- Encloses the upper motor of a vacuum robot drive, between a middle housing and an end cover.
- Levels count from its seat on the middle housing, which has a 2 mm O-ring of 131 mm bore, a 156 mm lip up to 19.5, and six M4 threads on 144 mm from 25°.
- Stator: 127.96 mm across, 0 to 22, lowered in over strong magnets that end at 22. A thin steel can stands in its bore with 0.2 mm of room all round.
- End cover: 127.9 mm spigot with O-ring from 34 to 42; 151.8 mm rim from 42 to 51; six M3 screws on 144 mm from 55°.
- Two cable bundles, up to 4.2 mm thick, need room for slack beside the circuit board, whose top is at 28.6.
- One bar outside, under 0.1 mbar inside; baked at 80 °C.
- It must pass a 184 mm opening. Yearly need: 300.

The magnets will pull the stator sideways as it goes down, and the can beside it is thin. So the housing goes on first and its bore is the guide. The 128 mm bore begins at level 42 and holds the stator for nearly 20 mm before it meets the magnets. With 0.04 mm of play across the diameter, the magnets then can't pull it against the can.

A gallery 6 mm high and 4 mm deep, from 28 to 34, takes the cables' slack out of the way of the cover's spigot. It can't go much deeper, because the long screws' holes are 1.75 mm behind it.

The cover drops into a 152 mm recess. That leaves a rim of only 1.95 mm, but the cover's O-ring lies below it, so the rim holds no vacuum.

I turn outside, bore, gallery and recess in one chucking on the end of a 6061-T6 tube, then part it off, face its seat for the O-ring and drill it. Tube saves boring out a solid slug.

The part in CadQuery (millimetres):

```python
"""Turn housing. Its bore guides the stator from 20 before the magnets down onto the middle housing. The harnesses' gallery lies level with the stator board's top."""

import math
import cadquery as cq

WIDE_FIT = 0.1
EDGE, FINE_EDGE, RING_EDGE = 0.5, 0.3, 0.2  # chamfers of outside edges, of seats and of thin rings
LEAD_IN = 1  # chamfer that an O-ring passes
PITCH = {2: 0.4, 2.5: 0.45, 3: 0.5, 4: 0.7, 5: 0.8}
CLEARANCE = {2: 2.4, 2.5: 2.9, 3: 3.4, 4: 4.5, 5: 5.5}
COUNTERBORE = {2.5: 5, 3: 6, 4: 7.5, 5: 9.5}
HOUSING_D, TOP_Z = 156, 164
ROOM_H = 40  # height of each stator's room
TIE_CIRCLE, TIE_ANGLE, TIE_GRIP = 144, 25, 37  # screws down through the turn housing
COVER_D, COVER_T, COVER_RIM_T = 152, 17, 9
COVER_Z = TOP_Z - COVER_T
TURN_Z = COVER_Z - ROOM_H
STATOR_D = 128
STACK_Z = 6
GALLERY_WIDTH, GALLERY_DEPTH = 6, 4
TURN_STACK_Z = TURN_Z + STACK_Z


def polar(r, angle):
    return r * math.cos(math.radians(angle)), r * math.sin(math.radians(angle))


def circle(d, count, first=0):
    return [polar(d / 2, first + 360 * k / count) for k in range(count)]


TIE_SCREW_D, TIE_PLACES = 4, circle(TIE_CIRCLE, count=6, first=TIE_ANGLE)
COVER_SCREW_D, COVER_PLACES = 3, circle(TIE_CIRCLE, count=6, first=TIE_ANGLE + 30)
COVER_THREAD_DEPTH = 7.5


def half_section(*corners):
    """The half section of a turned piece from its corners (diameter, z) or (diameter, z, chamfer)."""
    spots = [cq.Vector(c[0] / 2, c[1]) for c in corners]
    points = []
    for k, (corner, spot) in enumerate(zip(corners, spots)):
        neighbours = spots[k - 1], spots[(k + 1) % len(spots)]
        points += [spot + (n - spot).normalized() * corner[2] for n in neighbours] if len(corner) == 3 else [spot]
    return cq.Workplane("XZ").polyline(points).close()


height, outside = TOP_Z - TURN_STACK_Z, HOUSING_D - WIDE_FIT
ledge, roof, gallery = height - COVER_RIM_T, COVER_Z - TURN_STACK_Z, STATOR_D + 2 * GALLERY_DEPTH
floor = roof - GALLERY_WIDTH

housing = half_section(
    (STATOR_D, 0, FINE_EDGE), (outside, 0, EDGE), (outside, height, EDGE), (COVER_D, height, RING_EDGE), (COVER_D, ledge),
    (STATOR_D, ledge, LEAD_IN), (STATOR_D, roof, EDGE), (gallery, roof), (gallery, floor), (STATOR_D, floor, EDGE),
).revolve(360, (0, 0), (0, 1))

housing = (
    housing.copyWorkplane(cq.Workplane("XY", origin=(0, 0, ledge)))
    .pushPoints(TIE_PLACES)
    .cboreHole(CLEARANCE[TIE_SCREW_D], COUNTERBORE[TIE_SCREW_D], ledge - TIE_GRIP, depth=ledge)
)

# Blind threads, with the tap drill three pitches deeper.
pitch = PITCH[COVER_SCREW_D]
housing = (
    housing.copyWorkplane(cq.Workplane("XY", origin=(0, 0, ledge)))
    .pushPoints(COVER_PLACES)
    .cboreHole(COVER_SCREW_D - pitch, COVER_SCREW_D, COVER_THREAD_DEPTH, depth=COVER_THREAD_DEPTH + 3 * pitch)
)

result = housing
```
